A small circuit board looks at a patient's skin through a window in the floor of a treatment head. It needs a stand inside the head.

- Datum: the floor's upper face; x points to the burner.
- Window opening: x −18 to 26, y ±13. The view from the board's low end through it must stay free.
- Floor holes for 2.9 × 9.5 tapping screws from below, at (6, ±18.5). The floor is 3 mm thick.
- The board is 46 × 40 mm and leans 50° from the floor, rising toward the burner. Its underside crosses a point 23 mm above the datum at x = −6.
- From that point, its three screw holes lie at (−4, ±16) and (19, 0), the first number measured up the slope. They take the same screws.
- The board weighs a few grams; its aim is what matters.
- Dry, closed space. The burner's heat shield, at up to 110 °C, stands about 40 mm from the stand. 300 a year.

The window dictates the layout: nothing may stand on the floor within y ±13. So the stand is two cheeks, from 15 to 22 mm on each side, joined by a bar behind the board's high end. The floor screws enter each cheek on its middle line, with holes 2.5 mm wide and 8 deep.

The cheeks' tops are cut to the board's 50° lean, 3 mm below it. Three 7 mm posts bridge that gap, so the board rests on three points and can't rock or be bent. Two posts grow from the cheeks; the third stands on the bar, which is why the bar lies at the high end, out of the view.

A leaning three-post stand for 300 a year is a print, in ABS. The screws cut their own threads in the posts' 2.5 mm holes.

ABS softens at about 100 °C, and the heat shield may reach 110 °C. But the stand doesn't touch it, and the room cools the head's outer walls. Halfway between 110 °C and a room at 25 °C is 68 °C, which ABS bears under a few grams. That is only an estimate: measure the bar's temperature in the first head through a full burn. If it passes 80 °C, print the stand in polycarbonate.

CAD program (OpenSCAD, mm):

```openscad
// Sensor mount. Two cheeks and a bar, with three posts under the leaning board. z = 0 lies 64 mm above the floor's upper face.

$fn = 96;
eps = 0.01;

HEAD_WALL = 3;
HEAD_BOTTOM = -67;
MOUNT_X = [-15, 21];
MOUNT_Y = [15, 22];
MOUNT_H = 35;
SENSOR_SCREWS = [[-4, -16], [-4, 16], [19, 0]];
MOUNT_SCREWS = [for (side = [-1, 1]) [6, side * (MOUNT_Y[0] + MOUNT_Y[1]) / 2]];

floor_z = HEAD_BOTTOM + HEAD_WALL;
back = MOUNT_X[0];
front = MOUNT_X[1];
inner = MOUNT_Y[0];
outer = MOUNT_Y[1];

module sensor_at() {
    translate([-6, 0, -41]) rotate([0, -50, 0]) children();
}

module cheeks() {
    for (y = [-outer, inner])
        translate([back, y, floor_z])
            cube([front - back, outer - inner, MOUNT_H]);
}

// The bar stands 1 mm too high here; it is cut flush together with the cheeks.
module bar() {
    sensor_at()
        translate([SENSOR_SCREWS[2][0] + 1.5 - 3, -outer, -11])
            cube([6, 2 * outer, 8 + 1]);
}

module frame() {
    difference() {
        union() {
            cheeks();
            bar();
        }
        sensor_at()
            translate([-50, -outer - 1, -3])
                cube([100, 2 * outer + 2, 50]);
    }
}

difference() {
    union() {
        frame();
        sensor_at()
            for (p = SENSOR_SCREWS)
                translate([p[0], p[1], -10.5]) cylinder(r = 3.5, h = 10.5);
    }
    sensor_at()
        for (p = SENSOR_SCREWS)
            translate([p[0], p[1], -9]) cylinder(r = 1.25, h = 9 + eps);
    for (p = MOUNT_SCREWS)
        translate([p[0], p[1], floor_z - eps]) cylinder(d = 2.5, h = 8 + eps);
}
```
